The closed end of a pulling air cylinder needs a cap that passes the whole pull, 6.7 kN, from four tie rods to a central tail stud. Measured from the face where the barrel bears: the barrel is 140 mm inside and 148 mm outside; the M10 tie rods stand on a 116 mm square, with nuts 8.4 mm high; the stud has an M20x1.5 thread 32 mm long and a 36 mm collar that bears on the outside. This end is never pressurised, but breathes through a G3/8 silencer on one side. A rubber cushion of 70 mm diameter on the piston lands against the cap at the end of the stroke. Forty a year, used indoors.

The cap works as a plate bent between stud and tie rods: 3,350 N × 58 mm over a 128 × 28 mm section is about 12 MPa. 6061-T6 is ample, and milling from plate suits 40 a year.

- Thickness is 28 mm because the G3/8 port enters from the side and keeps 5.7 mm of metal above and below.
- The port turns into the barrel through a 12 mm drilling at 52 mm radius, outside the cushion, so the cushion can't cover it.
- A 139.9 mm spigot, 8 mm deep, centres the barrel and holds an O-ring, so air enters only through the silencer. It also lengthens the threaded hole for the stud to 36 mm.
- Counterbores 12 mm deep sink the tie-rod nuts below the face.
- The outline is 148 mm square, flush with the barrel.

CAD program (CadQuery, mm):

```python
"""Tail cap."""

import cadquery as cq

CLEAR = {4: 4.5, 5: 5.5, 6: 6.6, 8: 9, 10: 11, 12: 13.5, 16: 17.5, 20: 22}
G38 = 16.662
PILOT = 0.1
BORE = 140
CAP_W = 148
TAIL_CAP_T = 28
SPIGOT_L = 8
TIE_PITCH = 116
PORT_R = 52
ROD_THREAD = 20
ORING_GROOVE = (135, 2, 6)


def groove(bottom, top, start, end):
    """A square groove about z, between two diameters."""
    return (
        cq.Workplane("XY", origin=(0, 0, start))
        .circle(top / 2)
        .circle(bottom / 2)
        .extrude(end - start)
    )


def cylinder_cap(thickness):
    """The barrel bears on z = 0, and the spigot stands below it."""
    spigot = (
        cq.Workplane("XY")
        .circle((BORE - PILOT) / 2)
        .extrude(-SPIGOT_L)
        .faces("<Z")
        .edges()
        .chamfer(0.5)
    )
    mouth = cq.Workplane("XZ", origin=(0, CAP_W / 2, thickness / 2))
    feed = (
        cq.Workplane("XY", origin=(0, PORT_R, -SPIGOT_L))
        .circle(12 / 2)
        .extrude(SPIGOT_L + thickness / 2)
    )
    return (
        cq.Workplane("XY")
        .box(CAP_W, CAP_W, thickness, centered=(True, True, False))
        .edges("|Z")
        .fillet(10)
        .union(spigot)
        .cut(groove(ORING_GROOVE[0], BORE, -ORING_GROOVE[2], -ORING_GROOVE[1]))
        .cut(mouth.circle(G38 / 2).extrude(14))
        .cut(mouth.circle(15.25 / 2).extrude(CAP_W / 2 - PORT_R + 8))
        .cut(feed)
    )


result = (
    cylinder_cap(TAIL_CAP_T)
    .faces(">Z")
    .workplane(origin=(0, 0, TAIL_CAP_T))
    .hole(ROD_THREAD)
    .faces(">Z")
    .workplane(origin=(0, 0, TAIL_CAP_T))
    .rarray(TIE_PITCH, TIE_PITCH, 2, 2)
    .cboreHole(CLEAR[10], 25, 12)
)
```
